The thigh link of a powered suit is a bar and a plate that overlap, so that its length can be set. This part holds the two together and carries the thigh cuff. Measure from the bar's outer face, on which the plate lies, and from the part's centre.

- Bar: 38 mm wide, 8 mm thick, with 6.1 mm holes on its centre line every 15 mm. At the longest setting its end lies 17 mm past the centre.
- Plate: 58 mm wide, 6 mm thick, with M5 × 16 screws from outside at 0 and ±45 mm along, ±23.5 mm across.
- Cuff: seats 15 mm inboard, with four M5 screws at ±30 mm along and ±7 mm across, which enter 5.5 mm.
- Loads: 44 N m bending in the plane of the plate, 430 N along the link, 230 N from the cuff.
- The length must not slip if the screws slacken.
- Keep it light. Ten a year, for outdoor use.

A channel answers both tasks: its rims take the plate's screws and its web takes the cuff's. I mill it from 6061 flat bar, 110 × 58 mm, and anodise it.

The channel is 38.2 mm wide, so the bar's edges take the bending. At the longest setting 72 mm of it are still held. As a couple about 48 mm apart, 44 N m is then only 0.9 kN. The rims stop 0.2 mm short of the plate, so the screws squeeze the bar instead of closing on the rims. At the longest setting the last two stand 28 mm beyond the bar's end and do draw the rims on to the plate; the other four still squeeze the bar.

The 7 mm web has a 5.97 mm hole in the middle for a pressed 6 mm pin, which stands in one of the bar's holes. Even alone, it would see only 430 N / 28 mm² = 15 MPa in shear. Two windows of 16 × 28 mm lighten the web and leave 4 mm beside the pin and 4.5 mm beside the cuff's screws.

The model, in OpenSCAD:

```openscad
// Thigh clamp.

$fn = 96;

LEAD = 0.4;  // lead-in of the pin's seat
TIGHT = 0.03;
STOP_PIN = 6;
PIN_SEAT = STOP_PIN - TIGHT;
LEG_W = 58;
BAR_L = 282;
BAR_W = 38;
BAR_T = 8;
CLAMP_PITCH = 45;  // pitch of the screws
CLAMP_ROW = 23.5;
CLAMP_END = 10;
CLAMP_ROUND = 7;
CLAMP_T = 15;
CLAMP_GAP = 0.2;
CUFF_SCREW = [30, 7];
CLAMP_L = 2 * (CLAMP_PITCH + CLAMP_END);
eps = 0.01;

CUFF_SCREWS = [for (x = [-1, 1], y = [-1, 1]) [x * CUFF_SCREW[0], y * CUFF_SCREW[1]]];
CLAMP_SCREWS = [for (k = [-1, 0, 1], y = [-CLAMP_ROW, CLAMP_ROW]) [k * CLAMP_PITCH, y]];

module rounded_rectangle(size, r) {
    offset(r = r)
        square([size[0] - 2 * r, size[1] - 2 * r], center = true);
}

// Hole down from z = 0, with a lead-in at the top.
module lead_hole(d, depth, lead) {
    rotate_extrude()
        polygon([
            [0, -depth - eps],
            [d / 2, -depth - eps],
            [d / 2, -lead],
            [d / 2 + lead + eps, eps],
            [0, eps]
        ]);
}

difference() {
    translate([0, 0, -CLAMP_T])
        linear_extrude(CLAMP_T - CLAMP_GAP)
            rounded_rectangle([CLAMP_L, LEG_W], CLAMP_ROUND);

    translate([-BAR_L / 2, -(BAR_W + 0.2) / 2, -BAR_T])
        cube([BAR_L, BAR_W + 0.2, BAR_T]);

    // lightening windows
    for (x = [-1, 1])
        translate([x * CUFF_SCREW[0] / 2, 0, -CLAMP_T - eps])
            linear_extrude(CLAMP_T + eps)
                rounded_rectangle([16, 28], 6.2);

    for (spot = concat(CLAMP_SCREWS, CUFF_SCREWS))
        translate([spot[0], spot[1], -CLAMP_T - eps])
            cylinder(d = 5, h = CLAMP_T + eps);

    translate([0, 0, -BAR_T])
        lead_hole(PIN_SEAT, CLAMP_T - BAR_T, LEAD);
}
```
